Design the hollow link between a robot's elbow and its wrist. Distances run forward from the elbow's mounting face.

- Elbow housing: a 160 mm pilot bore with an O-ring at its mouth, and 16 M10 threads on a 240 mm circle.
- At the rear, a 60 × 85 × 13 ball bearing carries the outermost of three nested drive shafts, 46 mm across, which turn inside the link.
- Front: a reducer case with a 176 mm pilot, 8 mm long, and twelve M8 screws on a 192 mm circle; its flange seats at 748 mm.
- A shaft seal, 80 mm outside and 8 mm wide, sits at 695 mm and keeps the reducer's grease out of the link. The reducer is filled from outside.
- Users fix hose brackets along the top.
- Worst load: 5.2 kN crosswise, 1,225 mm out.
- Every kilogram loads two joints behind it. 3,000 a year.

Low mass and a closed, grease-tight shape point to a cored sand casting in A356, treated to T6 for 165 MPa at yield. A welded tube would need two machined flanges and would distort at the bearing seats.

The body is a round tube, 144 mm outside near the rear and 138 mm near the front, with about 10 mm of wall. The weakest section lies 141 mm from the elbow face: 5.2 kN × 1,084 mm over 133,000 mm³ gives 42 MPa.

Both ends flare into flanges. The rear one is 272 mm across and 17 mm thick, with its front face milled flat for screw heads and washers. Its 6 mm spigot enters the housing's pilot, and the bearing's bore opens in the end of that spigot, so one clamping lines up both. The front flange has a 176.1 mm bore for the reducer. An inner collar holds the seal, and a threaded port in the nose lets grease in ahead of it. Three pads on top each have two M8 threads.

The model, in build123d:

```python
"""Forearm. It points along -x. The origin lies on the elbow joint's axis, 270 mm behind the elbow's mounting face and 225 mm below
the link's own axis, so a station here is 270 more than the brief's distance."""

import math
from typing import NamedTuple
from build123d import *

X, Y, Z = Vector(1, 0, 0), Vector(0, 1, 0), Vector(0, 0, 1)
CENTRE = [(0, 0)]


def facing(at, out):
    """A plane through at, with its normal along out."""
    return Plane(at, Y if abs(out.X) > 0.9 else X, out)


def flipped(plane):
    return Plane(plane.origin, plane.x_dir, -plane.z_dir)


def polar(r, angle):
    return r * math.cos(math.radians(angle)), r * math.sin(math.radians(angle))


def ring(d, count, first=None):
    """Points on a bolt circle; they straddle the axes unless the first angle is given."""
    return [polar(d / 2, (180 / count if first is None else first) + k * 360 / count) for k in range(count)]


def grid(across, along):
    return [(u, v) for u in across for v in along]


class Holes(NamedTuple):
    """Holes drilled from a face; with a pitch they are tapped to that depth."""
    name: str
    plane: Plane
    points: list
    d: float
    depth: float
    pitch: float = 0
    through: bool = False
    reamed: bool = False
    point: float = 140


class Seat(NamedTuple):
    """A round milled face or bore: plane is its floor, cored what is open before the cut, spigot what is left standing. A fit has a lead-in."""
    name: str
    plane: Plane
    d: float
    height: float
    cored: float = 0
    fit: bool = False
    points: list = CENTRE
    spigot: float = 0


class Flat(NamedTuple):
    """An oblong milled face, with the corners that its cutter leaves."""
    name: str
    plane: Plane
    length: float
    width: float
    height: float
    cutter: float = 50


class Groove(NamedTuple):
    """What a disc cutter takes from plane upward: a circlip groove in a bore, or the back of a flange from its rim in to d."""
    name: str
    plane: Plane
    d: float
    width: float
    depth: float
    rim: float = 0


class Ramp(NamedTuple):
    """The lead-in for a seal's lip, round the end of a shaft that ends on plane."""
    name: str
    plane: Plane
    d: float


class Mark(NamedTuple):
    """A zero mark: a V-groove along the plane's x. At the axis' zero it lines up with the index line on the reducer's case."""
    name: str
    plane: Plane
    length: float
    depth: float = 1


class Screws(NamedTuple):
    """A set of socket cap screws: plane is the tapped face, and grip what lies between it and the heads."""
    name: str
    plane: Plane
    points: list
    size: int
    length: int
    grip: float
    kind: str = "Screw"

    @property
    def piece(self):
        return f"{self.kind} M{self.size}x{self.length}"

    @property
    def heads(self):
        return self.plane.offset(self.grip)

    @property
    def clear(self):
        return Holes(self.name, self.heads, self.points, CLEARANCE[self.size], self.grip, through=True)

    @property
    def tapped(self):
        return Holes(self.name, self.plane, self.points, self.size, math.ceil(self.length - self.grip + 2 * PITCH[self.size]), PITCH[self.size])

    def tapped_through(self, depth):
        return self.tapped._replace(depth=depth, through=True)

    def spotted(self, height):
        return Seat(self.name, self.heads, SPOT_FACE[self.size], height, points=self.points)

    def on(self, plane):
        """The same set, on a part that is mounted at plane."""
        return self._replace(plane=Plane(plane.location * self.plane.location))


class Bearing(NamedTuple):
    name: str
    bore: float
    d: float
    width: float

    @property
    def journal(self):
        return self.bore + JOURNAL_FIT

    @property
    def housing(self):
        return self.d - HOUSING_FIT

    @property
    def on_hub(self):
        return self.bore + HUB_JOURNAL_FIT

    @property
    def in_gear(self):
        return self.d - JOURNAL_FIT


class Plug(NamedTuple):
    """A DIN 906 taper plug, and the way behind it."""
    d: float
    pitch: float
    length: float
    key: float
    way: float


class Reducer(NamedTuple):
    """A two-stage cycloidal reducer with its carrier's face on z = 0 and its spur gears on top."""
    body: float
    length: float
    flange: tuple  # diameter, from, to
    lip: tuple  # the carrier outside the case: diameter, height
    main: Bearing
    pins: tuple  # circle, diameter, throw of the cranks
    gears: tuple  # module, teeth of the input gear, teeth of the spur gears, width
    crank: tuple  # journal, eccentric
    posts: tuple  # circle, diameter
    bore: float
    index: float  # where the index line lies round the case
    face_seal: tuple = None  # middle and bore of the O-ring round an opening in the carrier's face
    spindle: Bearing = None  # a pair of these carries an input that no motor does
    outlet: tuple = None  # where a grease outlet lies round the case, between two ring pins, and its plug

    @property
    def ratio(self):
        return 1 + RING_PINS * self.gears[2] / self.gears[1]

    @property
    def cranks(self):
        return ring(self.gears[0] * (self.gears[1] + self.gears[2]), 3, 90)

    @property
    def o_ring(self):
        """The cord and the height of the O-ring on the case's pilot."""
        return CORD if self.body > 200 else 2, (self.flange[2] + self.length) / 2

    @property
    def top(self):
        return self.length + SPUR_GAP + self.gears[3]


ELBOW_OFFSET = 225
FOREARM_LENGTH = 1280
PITCH = {4: 0.7, 5: 0.8, 6: 1, 8: 1.25, 10: 1.5, 12: 1.75, 16: 2, 20: 2.5}
CLEARANCE = {4: 4.5, 5: 5.5, 6: 6.6, 8: 9, 10: 11, 12: 13.5, 16: 17.5, 20: 22}
SPOT_FACE = {6: 12, 8: 15, 10: 18, 12: 20, 16: 28, 20: 40}
PIPE_THREAD = (13.16, 1.337)  # G1/4
SMALL_PLUG = Plug(8, 1, 8, 4, 5)
DRAFT = 1.5
STOCK = 3  # on cast faces that are machined
PILOT_PLAY = 0.1
JOURNAL_FIT, HOUSING_FIT = 0.012, 0.004  # a bearing's turning ring, k5 or N6, and its standing ring, K6
HUB_JOURNAL_FIT = 0.008  # with the hub's swelling and the outer fit it takes 0.021 of the clearance, which is 0.023 at least in these bearings
LEAD_IN = 0.8
SEAL_LEAD_IN, SEAL_RAMP = 2, 30  # a shaft's end that has to pass a lip: how much smaller it starts, a side, and at what angle
RAMP_LENGTH = SEAL_LEAD_IN / math.tan(math.radians(SEAL_RAMP))
CORD = 3
MILL = 19.05
RING_PINS = 40
SPUR_GAP = 2
RV4 = Reducer(176, 60, (208, 38, 52), (166, 16), Bearing("", 138, 162, 8), (152, 6, 1.1), (1, 45, 51, 8), (14, 24), (100, 26), 48, 180, ((0, 0), 120), Bearing("6808", 40, 52, 7), (274.5, SMALL_PLUG))
BALL_6912 = Bearing("6912", 60, 85, 13)
HUB_SEAL = Bearing("DIN 3760", 58, 80, 8)
UNDER = facing((0, 0, 0), -Z)
J4_AXIS = facing((0, 0, ELBOW_OFFSET), -X)  # stations along it count forward from the elbow
FOREARM_ROOT, FOREARM_FLANGE, FOREARM_SPIGOT = 270, 136, (160, 6)
J4_MOUNT = facing((210, 0, 0), X)  # from the wrist centre
WRIST_CENTRE = Vector(-FOREARM_LENGTH, 0, ELBOW_OFFSET)
J4_SEAT = facing(WRIST_CENTRE + J4_MOUNT.origin, X)
FOREARM_SKIN = [(0, 260), (83, 261.5), (83, 266), (FOREARM_FLANGE, 267), (FOREARM_FLANGE, 289), (106, 290, 6), (88, 325, 90), (76, 372, 20), (75, 388), (76.5, 391, 3), (76.5, 406, 3), (72, 411),
                (69, 892), (72, 896, 3), (72, 908, 3), (69, 912), (69, 925, 10), (75, 932, 4), (75, 958, 8),
                (88, 992, 8), (105, 997, 3), (105, 1020), (0, 1022)]
FOREARM_ROOM = [(0, 240), (39, 240), (39, 283), (33, 283), (33, 289), (84, 288, 10), (76, 325, 60), (62, 390, 60), (59, 952, 8), (33, 960), (33, 968), (37, 968), (37, 974),
                (70, 974, 4), (77, 994, 6), (78, 1012), (85, 1012), (85, 1040), (0, 1040)]
HUB_SEAL_SEAT = J4_AXIS.offset(965)  # keeps the J4 reducer's grease out of the tube
FOREARM_PADS = (455, 622, 790)
FOREARM_PAD = (88, 36, 88, 50)  # length, width, height over the axis, screw pitch
ROOT_FLANGE, ROOT_WASHER = 17, Bearing("ISO 7089", 10.5, 20, 2)
FOREARM_SCREWS = Screws("forearm screws", J4_AXIS.offset(FOREARM_ROOT), ring(240, 16), 10, 40, ROOT_FLANGE + ROOT_WASHER.width)
J4_CASE_SCREWS = Screws("J4 case screws", UNDER.offset(-RV4.flange[2]), ring(192, 12), 8, 35, RV4.flange[2] - RV4.flange[1])
NOSE_NORMAL = Vector(13, 0, 34).normalized()
J4_INLET = Plane(Pos(-980, 0, ELBOW_OFFSET) * Rot(-90, 0, 0) * Plane((0, 0, 83.4), Y, NOSE_NORMAL).location)


def outline(corners, mode=Mode.ADD):
    """Adds a polygon of corners (u, v) or (u, v, radius) to the open sketch."""
    with BuildSketch() as shape:
        points = [c[:2] for c in corners]
        turning = sum(a[0] * b[1] - a[1] * b[0] for a, b in zip(points, points[1:] + points[:1]))
        Polygon(*(points if turning > 0 else points[::-1]), align=None)
        for corner in corners:
            if len(corner) > 2:
                fillet(shape.vertices().sort_by_distance(corner[:2])[0], corner[2])
    add(shape.sketch, mode=mode)


def sketch(corners=None, discs=()):
    """A polygon joined with discs (middle, diameter)."""
    with BuildSketch() as shape:
        if corners:
            outline(corners)
        for middle, d in discs:
            with Locations(middle):
                Circle(d / 2)
    return shape.sketch


def oblong(size, radius, middle=(0, 0)):
    with BuildSketch() as shape:
        with Locations(middle):
            RectangleRounded(*size, radius)
    return shape.sketch


def slab(shape, plane, depth, taper=0, edge=0, mode=Mode.ADD):
    """Extrudes a sketch from plane, with draft, and rounds its far edge."""
    with BuildPart() as prism:
        extrude(shape, abs(depth), Z, taper=taper)
        if edge:
            fillet(prism.faces().sort_by(Axis.Z)[-1].edges(), edge)
    add(plane * (prism.part if depth > 0 else prism.part.mirror(Plane.XY)), mode=mode)


def turned(profile, plane=Plane.XY, mode=Mode.ADD, arc=360):
    """Revolves corners (radius, height) about the plane's normal."""
    revolve(Plane(plane.origin, plane.x_dir, -plane.y_dir) * sketch(profile), Axis(plane.origin, plane.z_dir), arc, mode=mode)


def tube(bore, d, start, end, plane=Plane.XY, mode=Mode.ADD):
    turned([(bore / 2, start), (d / 2, start), (d / 2, end), (bore / 2, end)], plane, mode)


def tap_drill(holes):
    """The drill that goes before the tap or the reamer."""
    return round(holes.d - holes.pitch + 0.01, 1) if holes.pitch else holes.d - holes.reamed * (0.3 if holes.d <= 13 else 0.5)


def drill_depth(holes):
    """How deep the drill's full diameter goes."""
    return holes.depth + (0.5 if holes.through else 3 * holes.pitch + 2 * holes.reamed)


def machine(cuts):
    """Takes the drilled and milled features off the open part."""
    tools = []
    for cut in cuts:
        with BuildPart() as tool:
            if isinstance(cut, Holes):
                r, deep = tap_drill(cut) / 2, drill_depth(cut)
                opened = [] if r == cut.d / 2 else [(cut.d / 2, -deep)] if cut.through else [(cut.d / 2, -cut.depth), (r, -cut.depth)]
                turned([(0, 0.5), (cut.d / 2, 0.5), *opened, (r, -deep), (0, -deep - r / math.tan(math.radians(cut.point / 2)))])
            elif isinstance(cut, Seat):
                r, top = cut.d / 2, cut.height
                wall = [(r, top - LEAD_IN), (r + LEAD_IN, top)] if cut.fit and not cut.spigot else [(r, top)]
                spigot = [(cut.spigot / 2 - LEAD_IN, top), (cut.spigot / 2, top - LEAD_IN)] if cut.fit and cut.spigot else [(cut.spigot / 2, top)]
                turned([(cut.spigot / 2, 0), (r, 0), *wall, *spigot])
            elif isinstance(cut, Groove):
                tube(*((cut.d, cut.rim + 10) if cut.rim else (0, cut.d)), 0, cut.width)
            elif isinstance(cut, Ramp):
                turned([(cut.d / 2 - SEAL_LEAD_IN, 0), (cut.d / 2 + SEAL_LEAD_IN, -2 * RAMP_LENGTH), (cut.d / 2 + SEAL_LEAD_IN, 0)])
            elif isinstance(cut, Mark):
                slab(sketch([(0, -cut.depth), (cut.depth + 2, 2), (-cut.depth - 2, 2)]), Plane.YZ.offset(-cut.length / 2), cut.length)
            else:
                slab(oblong((cut.length, cut.width), cut.cutter / 2), Plane.XY, cut.height)
        tools += [cut.plane * Pos(*point) * tool.part for point in getattr(cut, "points", CENTRE)]
    if tools:
        add(tools, mode=Mode.SUBTRACT)


def case_seat(rv, mount, faced, height=2 * STOCK):
    """The face and pilot bore that take a reducer's case."""
    seat, deep, cored = flipped(mount.offset(rv.flange[2])), rv.length - rv.flange[2] + 1, rv.body - 2 * STOCK
    return [Seat("reducer face", seat, faced, height, cored), Seat("reducer pilot", seat.offset(-deep), rv.body + PILOT_PLAY, deep, 0.7 * rv.body, True)]


def forearm_skin():
    length, width, height, _ = FOREARM_PAD
    with BuildPart() as skin:
        turned(FOREARM_SKIN, J4_AXIS)
        for station in FOREARM_PADS:
            slab(oblong((width + 4, length + 4), width / 2, (-station, 0)), Plane.XY.offset(ELBOW_OFFSET + 50), height - 50 + 2, 2 * DRAFT)
    return skin.part


def forearm_room():
    with BuildPart() as room:
        turned(FOREARM_ROOM, J4_AXIS)
    return room.part


FOREARM_BACK = flipped(FOREARM_SCREWS.plane)
FOREARM_HOLES = FOREARM_SCREWS.clear._replace(plane=FOREARM_BACK, depth=ROOT_FLANGE + STOCK)
PAD_FACES = [Plane((-station, 0, ELBOW_OFFSET + FOREARM_PAD[2]), Y, Z) for station in FOREARM_PADS]
FOREARM_CUTS = [
    Seat("spigot end", FOREARM_BACK.offset(FOREARM_SPIGOT[1]), 210, 4, 78),
    Seat("root face", FOREARM_BACK, 2 * FOREARM_FLANGE + 12, FOREARM_SPIGOT[1], fit=True, spigot=FOREARM_SPIGOT[0]),
    Seat("bearing bore", FOREARM_BACK.offset(FOREARM_SPIGOT[1] - BALL_6912.width), BALL_6912.housing, BALL_6912.width, 78, True),
    Groove("screw face", FOREARM_BACK.offset(-ROOT_FLANGE - 8), 218, 8, 32, 2 * FOREARM_FLANGE),
    *case_seat(RV4, J4_SEAT, RV4.flange[0] + 16), J4_CASE_SCREWS.on(J4_SEAT).tapped_through(26),
    Seat("seal bore", HUB_SEAL_SEAT, HUB_SEAL.d, HUB_SEAL.width + 1, 66, True),
    *[cut for plane in PAD_FACES for cut in (Flat("pad", plane, FOREARM_PAD[0] + 8, FOREARM_PAD[1] + 6, 2, MILL),
                                             Holes("pad", plane, grid((-FOREARM_PAD[3] / 2, FOREARM_PAD[3] / 2), (0,)), 8, 16, PITCH[8]))],
]
FOREARM_JIG = [Holes("grease port", J4_INLET, CENTRE, PIPE_THREAD[0], 16, PIPE_THREAD[1], True)]
skin = forearm_skin()
room = forearm_room()
cuts = [*FOREARM_CUTS, FOREARM_HOLES, *FOREARM_JIG]

with BuildPart() as piece:
    add(skin)
    if room:
        add(room, mode=Mode.SUBTRACT)
    machine(cuts)

result = piece.part
```
